- Closes the inner side of a robot's hub motor, carries one of its two wheel bearings, and passes the parking brake's torque to the rim. It turns with the wheel.
- Datum: the rim's inner end face. "In" is toward the robot, "out" toward the wheel.
- Rim: bore 120 mm, outside 136 mm, six M4 threads on a 128 mm circle. The tyre on it ends level with the datum and must not creep inward.
- Bearing 6004 (20 x 42 x 12): from 2 mm in to 10 mm out. Its outer ring turns.
- Encoder ring: 50 mm bore, from 4 to 10 mm out.
- Fixed axle: 19.9 mm where it leaves inward.
- Brake: starts 8.25 mm in, with a 56 mm opening. Its disc, with a hub bore of 30 mm and two flats 27 mm apart, lies from 10.25 to 20.75 mm in. The coil starts at 22.25 mm.
- Loads: 600 N on the tyre; 20 N m from the brake.
- Wet-mopped floors.
- 200 a year.

Bearing, rim and encoder must run true to one another, so this is a turned part. The spigot (119.92 mm) and the bearing seat (41.98 mm, a press fit because the outer ring turns) are cut in the same chucking. 6061-T6 aluminium keeps the wheel light and is strong enough for the brake.

A 5 mm disc covers the rim's end and, at 142 mm, stands 3 mm past it to hold the tyre. Its spigot enters 4 mm to close the joint. The bearing sits in a collar whose outside carries the encoder ring; 4 mm of wall is left between them. A relief of 36 mm behind the bearing lets only the outer ring touch.

Inward, a sleeve of 30 mm with a 22 mm bore clears the axle by 1 mm and ends 21 mm in, short of the coil. Two milled flats, 27 mm apart, drive the disc. At 20 N m they carry about 33 MPa on average. The six screws see only 20 / 0.064 = 313 N between them.

The model, in CadQuery:

```python
"""Hub cover. Closes the hub, holds the inner bearing and the encoder ring, and drives the brake disc by two flats.

z runs out along the axle from the tyre's middle, so the rim's inner end face lies at z = -23.
"""

import math
import cadquery as cq

SIDES = (-1, 1)  # the two flats, on opposite sides of the axle
CLEAR = {2: 2.4, 3: 3.4, 4: 4.5, 5: 5.5, 6: 6.6, 8: 9}  # ISO 273 medium clearance holes
TYRE_W = 46
RIM_END = TYRE_W / 2
LIP_D = 142
ROTOR_D = 120
INNER_BEARING = (20, 42, 12, 27, 35)
INNER_BEARING_Z, RELIEF = -25, 1.5
COVER_RELIEF_D = 36
COVER_T, SPIGOT, COVER_PCD, COVER_SCREWS = 5, 4, 128, 6
ENCODER_BORE = 50
COVER_BOSS, SLEEVE, SLEEVE_FLATS = (52, -31), (30, 22, -44), 27
PRESS = 0.01
SLIP = 0.04


def circle(diameter, angles):
    return [(diameter / 2 * math.cos(math.radians(a)), diameter / 2 * math.sin(math.radians(a))) for a in angles]


def turned(profile):
    """A solid of revolution about z from its corners (radius, z)."""
    return cq.Workplane("XZ").polyline(profile).close().revolve(360, (0, 0), (0, 1))


EDGE = 0.5  # lead-in chamfer
INNER_END = INNER_BEARING_Z + INNER_BEARING[2]
COVER_HOLES = circle(COVER_PCD, range(0, 360, 360 // COVER_SCREWS))
SPIGOT_R, ENCODER_SEAT_R = ROTOR_D / 2 - SLIP, (ENCODER_BORE - SLIP) / 2
COVER_SEAT_R = INNER_BEARING[1] / 2 - PRESS
COVER_FRONT = [(ENCODER_SEAT_R - EDGE, INNER_END), (ENCODER_SEAT_R, INNER_END - EDGE), (ENCODER_SEAT_R, SPIGOT - RIM_END), (SPIGOT_R - EDGE, SPIGOT - RIM_END),
               (SPIGOT_R, SPIGOT - RIM_END - EDGE), (SPIGOT_R, -RIM_END), (LIP_D / 2, -RIM_END)]
COVER_BACK = [(LIP_D / 2, EDGE - RIM_END - COVER_T), (LIP_D / 2 - EDGE, -RIM_END - COVER_T), (COVER_BOSS[0] / 2, -RIM_END - COVER_T), (COVER_BOSS[0] / 2, COVER_BOSS[1]),
              (SLEEVE[0] / 2, COVER_BOSS[1]), (SLEEVE[0] / 2, SLEEVE[2] + EDGE), (SLEEVE[0] / 2 - EDGE, SLEEVE[2])]
COVER_INSIDE = [(COVER_SEAT_R + EDGE, INNER_END), (COVER_SEAT_R, INNER_END - EDGE), (COVER_SEAT_R, INNER_BEARING_Z), (COVER_RELIEF_D / 2, INNER_BEARING_Z),
                (COVER_RELIEF_D / 2, INNER_BEARING_Z - RELIEF), (SLEEVE[1] / 2, INNER_BEARING_Z - RELIEF)]
SLEEVE_FLAT_Z = COVER_BOSS[1] - 2

body = turned([*COVER_FRONT, *COVER_BACK, (SLEEVE[1] / 2, SLEEVE[2]), *COVER_INSIDE[::-1]])
flats = (
    cq.Workplane("XY", origin=(0, 0, SLEEVE_FLAT_Z))
    .pushPoints([(0, side * (SLEEVE_FLATS + 4) / 2) for side in SIDES])
    .rect(SLEEVE[0], 4)
    .extrude(-SLEEVE[0])
)
cover = (
    body.copyWorkplane(cq.Workplane("XY", origin=(0, 0, -RIM_END)))
    .pushPoints(COVER_HOLES)
    .hole(CLEAR[4])
    .cut(flats)
)

result = cover
```
